A small box with a laser scanner rides on a robot's forearm. Your part seats the box on the round tube, and must not need any hole in that tube.

Datum: the tube's axis, x along it from under the middle of the box, z toward the box. The tube is Ø85. The box's floor is flat, 62 mm in x and 42 mm wide with its lids, and lies at z = 49. It is 3 mm thick, with two Ø3.4 holes at x = -10, y = 9 and x = 18, y = -9; the scanner's M3 threads stand right above them. A steel hose clip, 9 mm wide and 0.7 mm thick, goes round the tube and may pass between your part and the box.

Box, scanner and cable weigh about 0.5 kg, centred at z = 80; a sudden stop multiplies that by three. The scanner's aim may not rock. Workshop air, with spatter. 1,500 a year.

The seat is the same all along the tube, so it is an extrusion: 6063-T6, sawn to the box's 62 mm, then grooved and drilled.

Its underside is hollowed to the tube's 42.5 mm radius across the full 42 mm width. Thickness grows from 6.5 mm in the middle to 12 mm at the edges, and the box can't rock sideways. The lower edges are rounded by 0.5 mm.

The hose clip crosses the top in a groove 10 mm wide and 2 mm deep. It pulls the saddle down directly and stays 1.3 mm under the box. The load is small: 0.5 x 9.81 x 3 x 0.08 = 1.2 N m about the tube.

Two M3 screws go up from below, through saddle and box floor, into the scanner. One pair thus holds all three. Their heads sit in Ø6 recesses with 3 mm of metal above, and clear the tube by 1 mm. They go in before the saddle is strapped on.

The model, in build123d:

```python
"""Finder saddle."""

from functools import cache
from build123d import *

CLEARANCE = {2.5: 2.9, 3: 3.4, 4: 4.5, 5: 5.5, 6: 6.6}
COUNTERBORE = {3: 6, 6: 12.5}
FORE_TUBE_D = 85
FINDER_SIDE = 62
FINDER_WIDTH = 42
FINDER_Z = 49
STRAP_WIDTH = 9
STRAP_Z = 47
UP = (Align.CENTER, Align.CENTER, Align.MIN)
DOWN = (Align.CENTER, Align.CENTER, Align.MAX)
FLIP = Rot(180, 0, 0)


def bored(places, d, depth, above=0):
    """Flat-ended or through holes down the -z of each place."""
    with Locations(*[p * Pos(0, 0, above) for p in places]):
        Cylinder(d / 2, depth + above, align=DOWN, mode=Mode.SUBTRACT)


SADDLE_GRIP = 3
SADDLE_SCREWS = [Pos(x, side * 9, FINDER_Z - SADDLE_GRIP) * FLIP for x, side in ((-10, 1), (18, -1))]


def saddle_section():
    with BuildSketch() as sketch:
        with Locations((0, FINDER_Z)):
            Rectangle(FINDER_WIDTH, FINDER_Z / 2, align=(Align.CENTER, Align.MAX))
        Circle(FORE_TUBE_D / 2, mode=Mode.SUBTRACT)
        fillet(sketch.vertices().group_by(Axis.Y)[0], 0.5)
    return sketch.sketch


@cache
def make_finder_saddle():
    with BuildPart() as part:
        extrude(Plane.YZ * saddle_section(), FINDER_SIDE / 2, both=True)
        with Locations((0, 0, STRAP_Z)):
            Box(STRAP_WIDTH + 1, FINDER_WIDTH, FINDER_Z, align=UP, mode=Mode.SUBTRACT)
        bored(SADDLE_SCREWS, CLEARANCE[3], SADDLE_GRIP)
        bored(SADDLE_SCREWS, COUNTERBORE[3], 0, above=10)
    return part.part


result = make_finder_saddle()
```
